A small folding quadcopter carries its right rear rotor (as seen from the front) on this arm, and lands on it. Take the hinge axis and the pod's underside as datum: u outward, v aft, z up, mm; angles run from u toward v.

The arm turns on a 4.2 post between body faces at z 5.35 and 14.65 and folds 104° forward. Walls of the body stop it at both ends. A sprung body tongue, up to z 15, 2.5 wide with 45° flanks, 4.1 from the axis, stands at 139° with the arm open and 243° folded, and must hold both positions. The rotor axis is at u 70, with bushes 4 x 2.5 long from z 5.05 and 14.6, and a 16.5 gear wheel below z 2.7. The motor, 7 x 16, stands face down at z 3.4, 9.45 from that axis at 82°. Its two 0.7 leads go to the hinge. A screwed cover closes the underside at z 1.5; its foot under the motor takes 5 N in a hard landing. Make 500,000 a year.

The foot is 72 mm from the hinge, so 5 N makes 360 mN m. Using the full height between the body faces, 9.2 mm of knuckle with 8.6 between the chamfers of its bore, brings that down to 42 N at each end of the post.

The beam follows the same moment: its top is highest, z 14.7, at u 15 and falls to 12.3 at the pod. It is 7.8 mm wide, hollow and open below, which lets one ABS moulding take motor, lower bush and leads from the same side. Walls are about 1 mm, thicker beside the leads near the hinge.

The tongue comes from below, so its two notches are in a band at the top of the knuckle, z 13.4 to 14.6. Below the band the knuckle is cut back to a radius of about 4 mm on the tongue's side, which leaves the tongue free to bend over its length.

Motor and bushes push into seats with crush ribs. A 3 mm hole over the motor lets it be pushed out again.

The part in build123d (millimetres):

```python
"""Rear right arm."""

import functools
import math
from collections import namedtuple
from build123d import *

WALL = 1.0  # ABS mouldings
Screw = namedtuple("Screw", "d pilot clear sink boss")
SMALL = Screw(1.4, 1.1, 1.6, 2.9, 3.0)  # wafer-head tapping screw: thread, pilot hole, clearance hole, counterbore, boss
PILOT_DEPTH, PIN_DRAFT = 3.9, 0.6  # of the small screws' holes
LEAD_IN = 0.3  # chamfer of pins and bores
CRUSH_D, CRUSH = 0.9, 0.05  # ribs in the seats of motor and bushes, and how far they are crushed; each of these is also trapped both ways
Arm = namedtuple("Arm", "hinge base length sweep fold motor rib side belly block cam detent screw")
FRONT = Arm(hinge=(20, -44), base=28, length=63.8, sweep=-20, fold=100, motor=114, rib=-108,
            side=((0, 1.5, 8.5), (5.8, 1.5, 8.5), (7.5, 1.5, 10), (59, 1.5, 10)), belly=((7, 0), (13, -1.4), (56, 0)),
            block=((-1.7, -5, 0), (-1.7, -15, 1.2), (13, -15, 0.6), (13, -9, 0), (12.3, 3, 0.6), (4, 7.5, 0)), cam=(3.2, 4.4), detent=190, screw=(8.4, -7.4))
REAR = Arm(hinge=(15.5, 37), base=1.3, length=70, sweep=23, fold=-104, motor=82, rib=-93,
           side=((0, 5.4, 13.2), (5, 5.4, 13.2), (6.8, 1.5, 13.2), (10, 1.5, 13.2), (15, 1.5, 14.7), (66, 1.5, 12.3)), belly=((6.8, 0), (13, 0), (63, 0)),
           block=((4, -8, 0), (12.3, -3.4, 0.6), (12.3, 3.4, 0.6), (4, 8, 0)), cam=(13.4, 14.6), detent=162, screw=(10.4, 0))
ARM_SPLIT = 1.5  # arm on cover
ARM_W, ARM_DRAFT, ARM_EDGE = 7.8, 2, 0.7
KNUCKLE_D, KNUCKLE_HUB_D, RELIEF_D, POST_D, STUB_H = 10, 6.4, 8, 4.2, 3.3
POST_PLAY, KNUCKLE_PLAY = 0.1, 0.05  # across a knuckle's bore at both its ends, and over and under it: a hand-set hinge, which its detent keeps from rattling
END_PLAY = 0.15  # each side of a shaft or blade
NECK_L, CHANNEL_W, LEAD_WAY_H = 12, 3, 1.7  # the arm is thick-walled round its leads near the hinge
DETENT_R, DETENT_W, DETENT_PRELOAD = 4.1, 2.5, 0.25  # its nose, from the hinge
NOTCH_SPARE = 0.5  # by which each notch runs on past its stop
POD_R, POD_WAIST, POD_CROWN_R, POD_H = 9.8, (8.7, 12.5), 7.3, 17
POD_STEP_R, POD_STEP_Z, POD_STEP = 7.7, 15.7, 0.3  # the ledge round its crown
BLOCK_H = 6.5
RIB_R, RIB_D, RIB_STEP_Z, RIB_TOP_D, RIB_H = 8.6, 3.8, 7, 2.4, 13.5
TOWER_R, TOWER_H, TOWER_PORT_D = 4.8, 20.4, 3  # motor seat behind the rotor shaft, and the hole that its motor is pushed out by
DUCT_R, DUCT_W, MOTOR_GRIP = 3.65, 2.4, 2.8  # the leads go down a roofed duct between rotor shaft and motor
MOTOR_VENT_W, MOTOR_VENT_Z, MOTOR_VENT_TURN = 3, 7, 60  # let the rotor's wash reach the can
COVER_SCREWS = (17, -14)  # from the hinge and from the rotor axis
LEG_PIVOT, LEG_PLANE = 1.9, -11.5  # from the rotor axis
LEG_T = 3
LEG_PIN_D, LEG_PINS, LEG_FLAT = 2.4, (-2.75, 2.3), 1.7
LEG_POCKET = (-2.45, 8.35)  # from the pivot
LEG_PAD_T = 2
LEG_PAD_SQUEEZE = 0.3
PIN_PLAY = 0.2  # pins of the front arm's leg in their seat; the rear arm has no leg
MODULE = 0.3
PINION_TEETH = 9
WHEEL_TEETH = 54
CENTRES = MODULE * (PINION_TEETH + WHEEL_TEETH) / 2
MOTOR_D = 7
MOTOR_L = 16
MOTOR_Z = 3.4
PRESS_FIT = 0.03  # ribbed seats of motor and bushes
WHEEL_Z = 1.3
WHEEL_HUB_L = 3.6
BUSH_D = 4
BUSH_L = 2.5
BUSH_Z = (WHEEL_Z + WHEEL_HUB_L + END_PLAY, POD_H + 0.1 - BUSH_L)
CUT = Mode.SUBTRACT


def tan(degrees):
    return math.tan(math.radians(degrees))


def polar(radius, degrees):
    return radius * math.cos(math.radians(degrees)), radius * math.sin(math.radians(degrees))


def both(x, *rest):
    """A place and its twin on the left."""
    return [(x, *rest), (-x, *rest)]


def oblong(width, length, x=0, y=0, r=0):
    return [(x + i * width / 2, y + j * length / 2, r) for i, j in ((1, -1), (1, 1), (-1, 1), (-1, -1))]


def outline(corners, z=0, inset=0):
    """A face through anticlockwise corners (x, y, radius), drawn in by inset."""
    points, turns = [Vector(x, y, z) for x, y, _ in corners], []
    for before, here, after, corner in zip(points[-1:] + points, points, points[1:] + points[:1], corners):
        a, b = (here - before).normalized(), (after - here).normalized()
        inward = Vector(-a.Y - b.Y, a.X + b.X, 0) / (1 + a.dot(b))
        tip, turn = here + inward * inset, math.atan2(a.cross(b).Z, a.dot(b))
        radius = max(corner[2] - math.copysign(1, turn) * inset, 0.2) if corner[2] else 0
        run = radius * math.tan(abs(turn) / 2)
        turns.append((tip - a * run, tip + (b - a).normalized() * radius * (1 / math.cos(turn / 2) - 1), tip + b * run, radius))
    edges = []
    for (start, middle, end, radius), following in zip(turns, turns[1:] + turns[:1]):
        edges += [Edge.make_three_point_arc(start, middle, end)] if radius else []
        edges.append(Edge.make_line(end, following[0]))
    return Face(Wire(edges))


def tapered(corners, *levels):
    """A drafted extrusion of an outline through levels (z, inset)."""
    return Solid.make_loft([outline(corners, z, inset).outer_wire() for z, inset in levels], ruled=True)


def prism(corners, z0, z1, inset=0):
    return Solid.extrude(outline(corners, z0, inset), (0, 0, z1 - z0))


def faceted(sections):
    """A ruled loft through polygons."""
    return Solid.make_loft([Wire.make_polygon(points) for points in sections], ruled=True)


def peg(x, y, z0, z1, d0, d1=None):
    """An upright round, d0 across at z0 and d1 at z1."""
    foot = Plane((x, y, z0))
    return Solid.make_cone(d0 / 2, d1 / 2, z1 - z0, foot) if d1 and d1 != d0 else Solid.make_cylinder(d0 / 2, z1 - z0, foot)


def rounds(places, *stations):
    """Upright rounds through stations (z, diameter)."""
    stations = sorted(stations)
    return [peg(x, y, z0, z1, d0, d1) for x, y in places for (z0, d0), (z1, d1) in zip(stations, stations[1:])]


def bosses(places, z0, z1, d0, d1=None):
    add([peg(x, y, z0, z1, d0, d1) for x, y in places])


def holes(places, z0, z1, d0, d1=None):
    add([peg(x, y, z0, z1, d0, d1) for x, y in places], mode=CUT)


def pilots(places, mouth, floor, screw):
    """Drafted holes that a tapping screw forms its thread in."""
    (z0, d0), (z1, d1) = sorted([(mouth, screw.pilot + 0.05), (floor, screw.pilot + 0.05 - 2 * abs(floor - mouth) * tan(PIN_DRAFT))])
    holes(places, z0, z1, d0, d1)


def crush_ribs(place, seat_d, mouth, floor):
    """Three round ribs with a lead-in, which grip what is pushed into a seat."""
    spots = [tuple((place * Pos(*polar((seat_d + CRUSH_D) / 2 - CRUSH, turn))).position)[:2] for turn in (0, 120, 240)]
    lead_in = mouth + math.copysign(0.6, floor - mouth)
    (z0, d0), (z1, d1) = sorted([(mouth, CRUSH_D - 0.4), (lead_in, CRUSH_D)])
    bosses(spots, z0, z1, d0, d1)
    bosses(spots, *sorted((lead_in, floor)), CRUSH_D)


def knuckle_span(arm):
    """Heights of a knuckle's lower and upper face above the floor."""
    return arm.base + arm.side[0][1], arm.base + max(arm.side[0][2], arm.cam[1])


def half_width(z):
    return ARM_W / 2 - (z - ARM_SPLIT) * tan(ARM_DRAFT)


def bore_half(places, mouth, floor, d):
    """A bore with a chamfered mouth, drafted like its pin."""
    return rounds(places, (mouth, d + 2 * LEAD_IN), (mouth + math.copysign(LEAD_IN, floor - mouth), d), (floor, d - 2 * abs(floor - mouth) * tan(PIN_DRAFT)))


def detent_notch(arm, end):
    """Only the flank that faces the other end of the fold touches the tongue."""
    floor, near, far = DETENT_R + 0.1, DETENT_W / 2 + 0.1 - DETENT_PRELOAD, DETENT_W / 2 + NOTCH_SPARE
    notch = prism([(floor, -near, 0), (floor + 1, -near - 1, 0), (floor + 1, far + 1, 0), (floor, far, 0)], *arm.cam)
    return Rot(0, 0, arm.detent - arm.sweep - end) * (notch if (arm.fold > 0) == (end == 0) else notch.mirror(Plane.XZ))


def along_y(shape):
    """Turns a shape drawn in x, z and -y upright."""
    return Plane.XZ.location * shape


def beam(arm, inset=0.0):
    sections = []
    for u, low, top in arm.side:
        low, top, edge = (low, top, ARM_EDGE) if not inset else (ARM_SPLIT, top - 1.05 * inset, ARM_EDGE / 3)
        half = [(half_width(low) - inset, low), (half_width(top - edge) - inset, top - edge), (half_width(top - edge) - inset - edge, top)]
        sections.append([(u + 0.4 * inset * bool(u), v, z) for v, z in half + [(-v, z) for v, z in reversed(half)]])
    return faceted(sections)


def pod(arm, inset=0.0):
    crown = [(POD_CROWN_R - inset, POD_H - inset, 0.4)] if inset else [(POD_STEP_R, POD_STEP_Z, 0), (POD_STEP_R - POD_STEP, POD_STEP_Z, 0), (POD_CROWN_R - 0.1, POD_H, 0.9)]
    profile = [(0, ARM_SPLIT, 0), (POD_R - inset, ARM_SPLIT, 0), (POD_WAIST[0] - inset, POD_WAIST[1] - 0.2 * inset, 8), *crown, (0, POD_H - inset, 0)]
    return Pos(arm.length, 0, 0) * Solid.revolve(along_y(outline(profile)), 360, Axis.Z)


def block(arm, *levels):
    return Pos(arm.length, 0, 0) * tapered(arm.block, *levels)


def motor_place(arm):
    """Origin on the motor's axis, x pointing away from the rotor shaft."""
    return Location((arm.length, 0, 0), (0, 0, arm.motor)) * Pos(CENTRES, 0, 0)


def rib_place(arm):
    u, v = polar(RIB_R, arm.rib)
    return [(arm.length + u, v)]


def cover_screws(arm):
    return [(COVER_SCREWS[0], 0), (arm.length + COVER_SCREWS[1], 0), (arm.length + arm.screw[0], arm.screw[1])]


def lead_way(arm):
    """Takes the leads out of the channel and round the knuckle's foot, on the side that the arm folds to."""
    top = arm.side[0][1] + LEAD_WAY_H
    way = tapered([(0, -7, 0), (0, 0, 0), (5.8, 0, 0), (5.8, CHANNEL_W / 2 - 0.2, 0), (3.2, 3.4, 0), (3.2, 7, 0), (-7, 7, 0), (-7, -7, 0)], (ARM_SPLIT, 0), (top, 0.06))
    return (way if arm.fold > 0 else way.mirror(Plane.XZ)) - peg(0, 0, 0, top, KNUCKLE_HUB_D - 0.1, KNUCKLE_HUB_D + 0.1)


def knuckle_relief(arm):
    """Frees the detent's tongue but for its tip, so that it bends over its whole length."""
    root, band = (arm.side[0][2], arm.cam[1]) if arm is FRONT else (ARM_SPLIT, arm.cam[0])
    room = tapered(oblong(6, 14, 3.6), *sorted([(root, 0), (band, 0.15)]))
    (z0, d0), (z1, d1) = sorted([(root, RELIEF_D - 0.2), (band, RELIEF_D + 0.1)])
    return Rot(0, 0, arm.detent - arm.sweep - arm.fold / 2) * room - peg(0, 0, z0, z1, d0, d1)


def motor_vents(arm):
    return [motor_place(arm) * Rot(0, 0, turn) * tapered(oblong(3, MOTOR_VENT_W, MOTOR_D / 2 + 1, 0, 0.3), (MOTOR_VENT_Z, 0), (TOWER_H + 0.5, -0.15)) for turn, in both(MOTOR_VENT_TURN)]


def motor_port(arm):
    return motor_place(arm) * peg(0, 0, MOTOR_Z + MOTOR_L, TOWER_H, TOWER_PORT_D)


def lead_duct(arm, *levels):
    """Lies between the rotor shaft and the motor's seat."""
    length = CENTRES - DUCT_R - 2
    return motor_place(arm) * tapered(oblong(length, DUCT_W, -2 - length / 2, 0, 0.5), *levels)


def leg_pocket(arm, end=LEG_POCKET[1]):
    """Takes the leg's tongue, its heel and its rubber pad."""
    start, roof_z = LEG_POCKET[0], ARM_SPLIT + LEG_FLAT + LEG_PAD_T - LEG_PAD_SQUEEZE
    return tapered(oblong(end - start, LEG_T + PIN_PLAY, arm.length + LEG_PIVOT + (start + end) / 2, LEG_PLANE), (-1, -0.06), (roof_z, 0))


def leg_bore(arm):
    """Blind toward the front."""
    return along_y(peg(arm.length + LEG_PIVOT, ARM_SPLIT, LEG_PINS[0] - LEG_PLANE - 1, LEG_PINS[1] - LEG_PLANE + PIN_PLAY / 2, LEG_PIN_D + PIN_PLAY))


@functools.cache
def arm_shell(arm):
    low, top = (z - arm.base for z in knuckle_span(arm))
    axis, motor = [(arm.length, 0)], [tuple(motor_place(arm).position)[:2]]
    with BuildPart() as room:
        add([beam(arm, WALL), pod(arm, WALL), block(arm, (ARM_SPLIT, WALL), (BLOCK_H - WALL, WALL + 0.15))])
        for side in (1, -1):  # the neck's thick walls run out into the thin ones
            cheek = [(-1, CHANNEL_W / 2, 0), (NECK_L - 3, CHANNEL_W / 2, 0), (NECK_L + 3, ARM_W / 2, 0), (-1, ARM_W / 2, 0)]
            add(tapered([(u, side * v, r) for u, v, r in cheek[::side]], (ARM_SPLIT, 0), (POD_H, -0.2)), mode=CUT)
        holes([(0, 0)], ARM_SPLIT, POD_H, KNUCKLE_HUB_D, KNUCKLE_HUB_D + 0.4)
        holes(motor, MOTOR_Z, POD_H, 2 * TOWER_R + 0.05, 2 * TOWER_R + 0.35)
        holes(axis, BUSH_Z[0] + 0.1, POD_H, BUSH_D + 2 * WALL - 0.1, BUSH_D + 2 * WALL + 0.15)
        holes(cover_screws(arm), ARM_SPLIT, POD_H, SMALL.boss, SMALL.boss + 0.3)
        if arm is FRONT:
            add(tapered(oblong(18, 8, arm.length + 6, LEG_PLANE - LEG_PINS[0] + 0.1 - 4), (ARM_SPLIT, 0), (BLOCK_H, -0.1)), mode=CUT)  # cheeks of the leg's pocket
    with BuildPart() as body:
        add([beam(arm), pod(arm), block(arm, (ARM_SPLIT, 0), (BLOCK_H - 0.4, 0.15), (BLOCK_H, 0.5))])
        bosses([(0, 0)], low, top, KNUCKLE_D, KNUCKLE_D - 0.2)
        bosses(motor, ARM_SPLIT, TOWER_H - 0.6, 2 * TOWER_R, 2 * TOWER_R - 0.4)
        bosses(motor, TOWER_H - 0.6, TOWER_H, 2 * TOWER_R - 0.4, 2 * TOWER_R - 1.2)
        add(lead_duct(arm, (POD_H - WALL / 2, -WALL - 0.1), (TOWER_H, -WALL)))
        bosses(rib_place(arm), ARM_SPLIT, RIB_STEP_Z, RIB_D, RIB_D - 0.4)
        bosses(rib_place(arm), RIB_STEP_Z, RIB_H, RIB_TOP_D, RIB_TOP_D - 0.6)
        add(room.part, mode=CUT)
        # knuckle: a bore that is drafted from both ends, way out for the leads, and a notch for each end of the fold
        for mouth in (low, top):
            add(bore_half([(0, 0)], mouth, low - KNUCKLE_PLAY + STUB_H, POST_D + POST_PLAY), mode=CUT)
        add([lead_way(arm), knuckle_relief(arm), detent_notch(arm, 0), detent_notch(arm, arm.fold)], mode=CUT)
        # motor seat with its lead-in, and the two bush seats
        grip = MOTOR_Z + MOTOR_L - MOTOR_GRIP
        holes(motor, ARM_SPLIT, grip - 0.4, MOTOR_D + 0.45, MOTOR_D + 0.17)
        holes(motor, grip - 0.4, grip, MOTOR_D + 0.17, MOTOR_D - PRESS_FIT)
        holes(motor, grip, MOTOR_Z + MOTOR_L, MOTOR_D - PRESS_FIT)
        crush_ribs(motor_place(arm), MOTOR_D, MOTOR_Z + 0.2, MOTOR_Z + MOTOR_L)
        add([lead_duct(arm, (MOTOR_Z - 1, -0.2), (MOTOR_Z + MOTOR_L, 0)), motor_port(arm), *motor_vents(arm)], mode=CUT)
        holes(axis, BUSH_Z[0], BUSH_Z[0] + BUSH_L, BUSH_D - PRESS_FIT)
        holes(axis, BUSH_Z[1], POD_H, BUSH_D - PRESS_FIT)
        crush_ribs(Pos(arm.length, 0), BUSH_D, BUSH_Z[0] + 0.3, BUSH_Z[0] + BUSH_L)
        crush_ribs(Pos(arm.length, 0), BUSH_D, POD_H - 0.2, BUSH_Z[1])
        holes(axis, BUSH_Z[0] + BUSH_L, BUSH_Z[1], BUSH_D - 0.6, BUSH_D - 0.8)
        pilots(cover_screws(arm), ARM_SPLIT, ARM_SPLIT + PILOT_DEPTH, SMALL)
        if arm is FRONT:
            add([leg_pocket(arm), leg_bore(arm)], mode=CUT)
    return body.part


result = arm_shell(REAR)
```
